On the output shaft of a mower's wheel gearbox, one nut clamps everything in a row. Between the gear and the wheel bearing there is a gap, and this part fills it and passes the clamping force on.

From the gear's outer face at 0, the bearing's inner ring begins at 23 mm. The shaft between them is 21.97 mm in diameter and steps down to 20 mm in the last 2 mm before the bearing. The gear's face starts at 23 mm diameter, behind its chamfer, and a keyway 6 mm wide cuts into it to 27.6 mm diameter. The bearing is a sealed 6204: touch only its inner ring, which is about 28.6 mm across.

Reckon with 15 kN of clamping force. The part turns with the shaft in grease. 1,200 a year.

A plain ring does this, turned from S235 bar. Its length is the gap, 23 mm, and both ends must be square, since they set the bearing true on the shaft.

The bore is 22.2 mm, so it slips over the 21.97 mm shaft without locating on it. The outside is 26 mm: wide enough to carry the force, yet 1.3 mm a side inside the edge of the bearing's inner ring, so that it can't rub the seal.

The gear end is the tightest spot. Between the gear's chamfer and the ring's own 0.3 mm chamfer, less the keyway, about 84 mm² touches. So 15,000 / 84 = 179 MPa, below the 235 MPa at which the steel yields. That makes hardening unnecessary.

CAD program (OpenSCAD, mm):

```openscad
// Gear spacer.

$fn = 96;

WHEEL_BEARING_Z = 68;
OUTPUT_GEAR_Z = 29;
OUTPUT_GEAR_W = 16;
COLLAR_D = 26;
SPACER_BORE = 22.2;
SPACER_CHAMFER = 0.3;
SPACER_L = WHEEL_BEARING_Z - OUTPUT_GEAR_Z - OUTPUT_GEAR_W;

module spacer() {
    wall = (COLLAR_D - SPACER_BORE) / 2;

    rotate_extrude()
        translate([SPACER_BORE / 2, 0])
            polygon([
                [SPACER_CHAMFER, 0],
                [wall - SPACER_CHAMFER, 0],
                [wall, SPACER_CHAMFER],
                [wall, SPACER_L - SPACER_CHAMFER],
                [wall - SPACER_CHAMFER, SPACER_L],
                [SPACER_CHAMFER, SPACER_L],
                [0, SPACER_L - SPACER_CHAMFER],
                [0, SPACER_CHAMFER]
            ]);
}

spacer();
```
